This stem carries a soft gripper finger, leads air of -80 to +100 kPa into it and lets it be turned to any heading before it is clamped. From the top face of the finger's aluminium plug, the plug has an M5 port with a 7.4 mm recess for a 5 x 1 mm O-ring, a 5.2 mm throat 2 mm deep, and thread down to -11.5 mm; at +10.5 mm begins a sleeve with a 5.5 H8 socket, 4.3 mm deep, whose lead-in ends 1.1 mm in. A split clamp, 7.2 mm in the bore, spans +7 to +14 mm and has a groove 8.4 mm across and 3.2 mm wide centred on +10.5 mm, half of it for this part; the finger pushes sideways with 2.9 N at -38 mm, and the yearly need is 1,600.

Starting at the plug, the soft metal is the thread's weak side, so the M5 end is 9 mm long and engages 7 mm below the throat. Its shank is full size up to the shoulder. Round the 2 mm bore, bending gives 2.9 x 38 / 6.0 = 18 MPa, and tightening to 1 N m about 105 MPa more, which half-hard brass carries.

A hexagon, 9 mm across flats, covers the seal's recess and takes a spanner. It ends at 6.9 mm, just under the clamp. Above it come a 7.2 h8 neck for the clamp and a collar, 8.2 x 1.5 mm, for its groove, so the finger can't fall when the clamp is slack.

The spigot is 5.45 mm across and 3.8 mm long, which leaves 0.5 mm at the socket's bottom. Its groove, 4 mm across and 1.3 mm wide, starts 1.3 mm up, past the lead-in, and squeezes a 4 x 1 mm O-ring by a quarter.

CAD program (OpenSCAD, mm):

```openscad
// Swivel stem.

$fn = 96;
eps = 0.01;

PORT_D = 5;
AIR_D = 2;
STUB_LEAD = 0.6;
STEM_STUB_L = 9;  // longer, for the aluminium of the plug
BREAK = 0.3;  // lead-ins and broken edges
PLAY = 0.05;  // running fits
STEM_Z = 38;
HEX_AF = 9;
HEX_CORNERS = 9.9;
HEX_H = 6.9;
SWIVEL_Z = 48.5;
SWIVEL_L = SWIVEL_Z - STEM_Z;  // from the shoulder to the swivel's face; the whole sleeve is as long
NECK_D = 7.2;
COLLAR_D = 8.2;
COLLAR_H = 1.5;
COLLAR_BREAK = 0.15;
SOCKET_D = 5.5;
SPIGOT_L = 3.8;
// groove of the spigot's O-ring
GLAND_D = 4;
GLAND_W = 1.3;
GLAND_AT = 1.3;

// Half the section of a round piece, from [diameter, z] corners.
module section(points) {
    polygon([for (p = points) [p[0] / 2, p[1]]]);
}

module hexagon(across_flats) {
    circle(d = across_flats / cos(30), $fn = 6);
}

// Corners of a male M5 end, from its tip up to the shoulder at z = 0.
function stub(length) = [
    [PORT_D - 2 * STUB_LEAD, -length],
    [PORT_D, STUB_LEAD - length],
    [PORT_D, 0]
];

// Corners of hexagon, neck and collar, from the threaded end to the swivel's face.
swivel_half = [
    [HEX_CORNERS - 3 * BREAK, 0],
    [HEX_CORNERS, BREAK],
    [HEX_CORNERS, HEX_H - BREAK],
    [HEX_CORNERS - 2 * BREAK, HEX_H],
    [NECK_D, HEX_H],
    [NECK_D, SWIVEL_L - COLLAR_H],
    [COLLAR_D, SWIVEL_L - COLLAR_H],
    [COLLAR_D, SWIVEL_L - COLLAR_BREAK],
    [COLLAR_D - 2 * COLLAR_BREAK, SWIVEL_L]
];

spigot = SOCKET_D - PLAY;
gland = SWIVEL_L + GLAND_AT;
tip = SWIVEL_L + SPIGOT_L;

module stem() {
    difference() {
        intersection() {
            rotate_extrude()
                section(concat(
                    [[0, -STEM_STUB_L]],
                    stub(STEM_STUB_L),
                    swivel_half,
                    [
                        [spigot, SWIVEL_L],
                        [spigot, gland],
                        [GLAND_D, gland],
                        [GLAND_D, gland + GLAND_W],
                        [spigot, gland + GLAND_W],
                        [spigot, tip - BREAK],
                        [spigot - 2 * BREAK, tip],
                        [0, tip]
                    ]
                ));
            linear_extrude(2 * (tip + eps), center = true)
                hexagon(HEX_AF);
        }
        translate([0, 0, -STEM_STUB_L - eps])
            cylinder(d = AIR_D, h = STEM_STUB_L + tip + 2 * eps);
    }
}

stem();
```
